- Front cross wall of a pallet shuttle's frame; 300 a year.
- Datum: shuttle's middle (x) and lane rail top (z), seen from the front, in mm.
- Side plates' inner faces: x ±393. Floor sheet: z 7. Deck pads: z 146.
- Lift-crank bearings Ø68 × 15: x −295.3 and 278, z 56; each stands 2 proud in front, with 0.5 float behind.
- Crank housings, spigot Ø56: x ±153.2, z 56.
- On the front face: ram guides 80 wide, x ±292, z 98–138; post blocks, x ±366, z 16–106.
- Gutters 126 wide rest at z 131, x ±292.
- A moving shaft, Ø17 here but Ø25 when inserted: x −232, z 63 down to 28.
- A moving motor, 80 square: x −55.5, z 93 down to 58.
- Each lift crank carries 3.7 kN of pallet load, 4.9 off centre. Side plates carry this in lanes, the housings in aisles: 1.5 million changes.

The load reverses. In a lane the plate sags with about 3.7 kN × 114 mm = 420 N m; in an aisle it hogs with 3.7 × 134 = 500. So I design its edges for fatigue.

I laser-cut it from 15 mm S355 and bore the seats afterwards. The lift bearings' seats are 13.5 deep and leave a 1.5 mm lip. The ends are milled square, so the side plates do not bear on a laser edge.

The shaft's slot has a 31 mm head that passes the full Ø25, but its foot stops at z 18, 1.5 under the lowered Ø17. That leaves an 11 mm web as lower chord, and I mill the slot.

The motor's opening has 1.5 play all round and leaves 11.4 mm above and 9.6 below. That is little, so I add dowel and screw holes for a backing plate.

The top steps down to the gutters with R12, and the tabs behind the ram guides rise from R10 roots, because sharp corners there would crack first.

CAD program (build123d, mm):

```python
"""Front end plate. It lies on its back: x is as in the brief, y is the brief's z, and the front face is at z = 15."""

from math import cos, pi, radians, sin, sqrt
from build123d import *

STRIP_X = 292
RAM_Y = 404
GUTTER_Z, GUTTER_SCREWS_X = 131, (243, 341)
GUTTER_HALF = 63
PLATE = 15
BASE = 7
SIDE_IN = 393
END_IN = 338
END_TOP = 146
END_OUT = END_IN + PLATE
END_ROOT = 12  # an end plate bends both ways at each wheel change, so it steps down to the gutters with this radius
END_STEP = STRIP_X - GUTTER_HALF - END_ROOT
END_BOLTS_Z = (18, 61, 120)
DOWEL = 8
DOWEL_DEPTH = 11
END_DOWELS_Z = (32, 100)
FLOOR_CROSS_X = (-345, 100, 315)
SHELF_SCREW = 11
END_SHELVES = [(125, 111.5, 1), (-180, 141.5, -1), (-343, 99, 1)]  # x, z, and whether the cables lie on it or hang under it; the last holds the cross motor's loop
GROMMET_D, REAR_GROMMETS = 20, [(-190, 128), (190, 128)]
B6008 = (40, 68, 15)
SEAT_6008 = B6008[1]
CRANK_FLOAT = 0.5
MODULE = 2.5
TEETH = 36
PITCH, GEAR_R = pi * MODULE, MODULE * TEETH / 2
SHAFT_D = 25
SEAT_LIP = 2
CROSS_Z, CROSS_SHAFT, CROSS_MOTOR_ANGLE = 69, (-232, 63), 15.5  # raised, the cross treads are 14 clear and their flanges 9; lowered, the lane treads 21
SLOT_W = SHAFT_D + 6  # the cross shaft rises and falls in slots of the three cross plates
NECK_D = 17
NECK_PLAY = 1.5
CROSS_X = tuple(sorted(s * CROSS_SHAFT[0] + k * sqrt((2 * GEAR_R) ** 2 - (CROSS_Z - CROSS_SHAFT[1]) ** 2) for s in (1, -1) for k in (1, -1)))
CROSS_MOTOR = (CROSS_X[1] + 2 * GEAR_R * cos(radians(CROSS_MOTOR_ANGLE)), CROSS_Z + 2 * GEAR_R * sin(radians(CROSS_MOTOR_ANGLE)))
MOTOR_PLAY = 1.5
DOUBLER_BOLTS = [(x, z) for x in (-153, 35) for z in (18, 134)] + [(-113, 56), (12, 76)]
DOUBLER_DOWELS = [(x, z) for x in (-112, 5) for z in (15, 138)]
CHANGE_THROW = 17.5
CRANK_Z = 56
LIFT_SPAN, CHANGE_SPAN = 73, 39  # rack teeth between the two shafts
LIFT_X = (278 - LIFT_SPAN * PITCH, 278)
CHANGE_X = (-CHANGE_SPAN * PITCH / 2, CHANGE_SPAN * PITCH / 2)
HOUSING_PILOT = 56
HOUSING_BOLT_R = 38
RAM_GUIDE_LOW = 98
RAM_GUIDE = (80, RAM_Y - END_OUT + 39, 40)
TAB_HALF, TAB_ROOT = RAM_GUIDE[0] / 2 + 3, 10  # an end plate's tab behind each ram guide has round roots against fatigue, which end in the gutter's notch
RAM_GUIDE_BOLTS, RAM_GUIDE_DOWELS = [(i * 28, z) for i in (-1, 1) for z in (9, 29)], [(-12, 19), (12, 19)]
CARRIER_IN = 437
POST_X = 366
POST_Y = 405
POST_LOW = BASE
LUG = 15
LUG_PLAY = 1
NOSE = 26
BRACKET = (44, CARRIER_IN - POST_Y + 21, NOSE + 2 * (CHANGE_THROW + LUG + LUG_PLAY))
POST_L = BRACKET[2] + 2 * CHANGE_THROW
POST_MID = POST_LOW + POST_L / 2  # a block's nose holds the post there, and the bracket's two bushes run above and below it
BLOCK_BOLTS, BLOCK_DOWELS, NOSE_Z = [(0, z) for z in (10, 45, 80)], [(0, 27.5), (0, 62.5)], 55
BLOCK_LOW = POST_MID - NOSE_Z
SERVO = 80
LEAD_IN = 0.5
CLEAR = {3: 3.4, 4: 4.5, 5: 5.5, 6: 6.6, 8: 9, 12: 13.5}
COUNTERBORE = {4: (8, 4.5), 6: (11, 6.5), 8: (14, 8.5)}
UP = (0, 0, 1)
DOWN = (0, 0, -1)
BACK = (0, 1, 0)
FRONT = (0, -1, 0)
BELOW = (Align.CENTER, Align.CENTER, Align.MAX)


def level(points, z):
    return [(x, y, z) for x, y in points]


def around(centre, points):
    return [(centre[0] + x, centre[1] + y) for x, y in points]


def four(radius, centre=(0, 0)):
    return around(centre, [(i * radius / sqrt(2), j * radius / sqrt(2)) for i in (-1, 1) for j in (-1, 1)])


def mouths(points, out):
    return Locations(*[Plane(p, z_dir=out) for p in points])


def hole(points, d, depth, out=UP):
    """Plain, reamed or tapped holes in a face that looks along out."""
    with mouths(points, out):
        Cylinder(d / 2, depth, align=BELOW, mode=Mode.SUBTRACT)


def bored(points, d, depth, out=UP):
    """A bore that fits, with its lead-in."""
    hole(points, d, depth, out)
    with mouths(points, out):
        Cone(d / 2, d / 2 + LEAD_IN, LEAD_IN, align=BELOW, mode=Mode.SUBTRACT)


def dowel_holes(points, out=UP):
    """Blind, reamed down to the drill's point."""
    hole(points, DOWEL, DOWEL_DEPTH, out)
    with mouths([Vector(p) - Vector(out) * DOWEL_DEPTH for p in points], out):
        Cone(0, DOWEL / 2, 0.3 * DOWEL, align=BELOW, mode=Mode.SUBTRACT)


def counterbored(points, m, depth, out=UP, head=None):
    hole(points, CLEAR[m], depth, out)
    hole(points, *(head or COUNTERBORE[m]), out)


def block(x0, x1, y0, y1, z0, z1, mode=Mode.ADD):
    with Locations(((x0 + x1) / 2, (y0 + y1) / 2, (z0 + z1) / 2)):
        Box(abs(x1 - x0), abs(y1 - y0), abs(z1 - z0), mode=mode)


def opening(x0, x1, y0, y1, radius, mode=Mode.SUBTRACT):
    with Locations(((x0 + x1) / 2, (y0 + y1) / 2)):
        RectangleRounded(abs(x1 - x0), abs(y1 - y0), radius, mode=mode)


def outline(points, radius=0, plane=Plane.XY):
    with BuildSketch(plane) as sketch:
        Polygon(*points, align=None)
        if radius:
            fillet(sketch.vertices(), radius)
    return sketch.sketch


def mirrored(half):
    """A whole outline from its right half."""
    return half + [(-x, y) for x, y in reversed(half)]


def bearing_seat(centres, d, depth, z=PLATE, out=UP, lip=7):
    """Open to the face at z, with a lip to stop on."""
    hole(level(centres, z), round(d) - lip, PLATE, out)
    bored(level(centres, z), d, depth, out)


def cross_plate_edges(way, bolts_z, dowels_z):
    """What an end plate and the partition have alike: ends that are milled square and to length, tapped and dowelled, and holes for floor and gutters."""
    for s in (1, -1):
        block(s * (SIDE_IN - 2), s * SIDE_IN, BASE, GUTTER_Z, 0, PLATE)
        hole([(s * SIDE_IN, z, PLATE / 2) for z in bolts_z], 8, 14, (s, 0, 0))
        dowel_holes([(s * SIDE_IN, z, PLATE / 2) for z in dowels_z], (s, 0, 0))
        hole([(s * x, GUTTER_Z, PLATE / 2) for x in GUTTER_SCREWS_X], 5, 11, BACK)
    hole([(way * x, BASE, PLATE / 2) for x in FLOOR_CROSS_X], 4, 10, FRONT)


def motor_opening():
    """The cross motor rises and falls here, and its plugs pass on assembly."""
    (x, z), half = CROSS_MOTOR, SERVO / 2 + MOTOR_PLAY
    with BuildSketch() as sketch:
        opening(x - half, x + half, z - 2 * CHANGE_THROW - half, z + half, 8 + MOTOR_PLAY, Mode.ADD)
        opening(x - SERVO / 2 - 16, x, z - 11, z + 11, 3, Mode.ADD)
    return sketch.sketch


def cross_shaft_slot(s, under=SLOT_W / 2):
    """under: how far it reaches below the axis of the lowered shaft."""
    head, foot = CROSS_SHAFT[1] + SLOT_W / 2, CROSS_SHAFT[1] - 2 * CHANGE_THROW - under
    with BuildSketch() as sketch:
        with Locations((s * CROSS_SHAFT[0], (head + foot) / 2)):
            SlotOverall(head - foot, SLOT_W, rotation=90)
    return sketch.sketch


def neck_slot(s):
    """The whole shaft passes its head on assembly; the web under its foot is an end plate's lower chord."""
    return cross_shaft_slot(s, NECK_D / 2 + NECK_PLAY)


END_PLATE_BOLTS, END_PLATE_DOWELS = ([p for e in (1, -1) for p in around((e * STRIP_X, RAM_GUIDE_LOW), ram) + around((e * POST_X, BLOCK_LOW), post)]
                                     for ram, post in ((RAM_GUIDE_BOLTS, BLOCK_BOLTS), (RAM_GUIDE_DOWELS, BLOCK_DOWELS)))
s = 1

guide_top = RAM_GUIDE_LOW + RAM_GUIDE[2]
is_root = lambda corner: abs(abs(corner.X) - END_STEP) + abs(corner.Y - GUTTER_Z) < 0.01
with BuildPart() as part:
    with BuildSketch() as sketch:
        add(outline(mirrored([(SIDE_IN, BASE), (SIDE_IN, GUTTER_Z), (STRIP_X + TAB_HALF, GUTTER_Z), (STRIP_X + TAB_HALF, guide_top), (STRIP_X - TAB_HALF, guide_top),
                              (STRIP_X - TAB_HALF, GUTTER_Z), (END_STEP, GUTTER_Z), (END_STEP, END_TOP)])))
        fillet(sketch.vertices().filter_by(is_root, reverse=True), 1)
        fillet(sketch.vertices().filter_by(is_root), END_ROOT)
        with Locations(*mirrored([(STRIP_X + e * TAB_HALF, GUTTER_Z + TAB_ROOT) for e in (1, -1)])):
            Circle(TAB_ROOT, mode=Mode.SUBTRACT)
        add(neck_slot(s), mode=Mode.SUBTRACT)
        if s > 0:
            add(motor_opening(), mode=Mode.SUBTRACT)
        else:
            opening(-80, 80, 35, 115, 15)
            with Locations(*REAR_GROMMETS):
                Circle(GROMMET_D / 2, mode=Mode.SUBTRACT)
    extrude(amount=PLATE)
    bearing_seat([(s * x, CRANK_Z) for x in LIFT_X], SEAT_6008, PLATE - SEAT_LIP + CRANK_FLOAT)
    for x in CHANGE_X:
        bored([(x, CRANK_Z, PLATE)], HOUSING_PILOT, PLATE)
        counterbored(level(four(HOUSING_BOLT_R, (x, CRANK_Z)), 0), 8, PLATE, DOWN)
    counterbored(level(END_PLATE_BOLTS, 0), 8, PLATE, DOWN)
    hole(level(END_PLATE_DOWELS, PLATE), DOWEL, PLATE)
    if s > 0:
        hole([(x, z + up * SHELF_SCREW, PLATE) for x, z, up in END_SHELVES], 4, PLATE)
        hole(level(DOUBLER_BOLTS, PLATE), 8, PLATE)
        hole(level(DOUBLER_DOWELS, PLATE), DOWEL, PLATE)
    cross_plate_edges(s, END_BOLTS_Z, END_DOWELS_Z)

result = part.part
```
